- The plate on which the magnets of two cabinet doors close, at the top of the divider between them.
- Datum: middle of the divider's front edge, at the underside of the cabinet's top.
- The divider is plywood, 18 mm wide, with a 2 mm oak strip on its edge. It can be set back by up to 4 mm to suit the plate.
- Magnets: 10 mm across, 10 N each, centred 9 mm to the left and right and 10 mm below the datum.
- A door may drop 2 mm in use, and its magnet must still bear fully.
- The plate is also the doors' stop, so it must not turn or work loose.
- 600 a year, in sight when the doors are open.

The plate must be magnetic, so it is DC01 steel, 34 × 17 mm and 2.5 mm thick. It laps the magnets by 3 mm at the sides and 2 mm below, which covers the permitted drop. It overhangs the divider by 8 mm on each side.

One countersunk 3 mm screw in the middle holds it. The head is 6 mm across and sits between the magnets, 1 mm clear of each. The countersink is 1.3 mm deep, so there is sound metal under the head.

A single screw would let the plate swivel when one door is slammed. Its straight upper edge therefore butts against the cabinet's top.

It is laser-cut with 3 mm corners, drilled, tumbled to take off the burrs, and powder-coated black.

CAD program (CadQuery, mm):

```python
"""Top strike. Origin: the middle of its back face, 8.5 mm below the brief's datum; y points up and z toward the doors."""

import cadquery as cq

PLATE_T = 2.5
TOP_STRIKE_W, TOP_STRIKE_H, STRIKE_R = 34, 17, 3
STRIKE_SCREW = (3, 16)
CLEARANCE = {3: 3.4, 4: 4.5, 5: 5.5}

width = TOP_STRIKE_W
height = TOP_STRIKE_H

plate = (
    cq.Workplane("XY")
    .rect(width, height)
    .extrude(PLATE_T)
    .edges("|Z")
    .fillet(STRIKE_R)
    .faces(">Z")
    .workplane(origin=(0, 0, PLATE_T))
    .cskHole(CLEARANCE[STRIKE_SCREW[0]], 2 * STRIKE_SCREW[0], 90)
)

result = plate
```
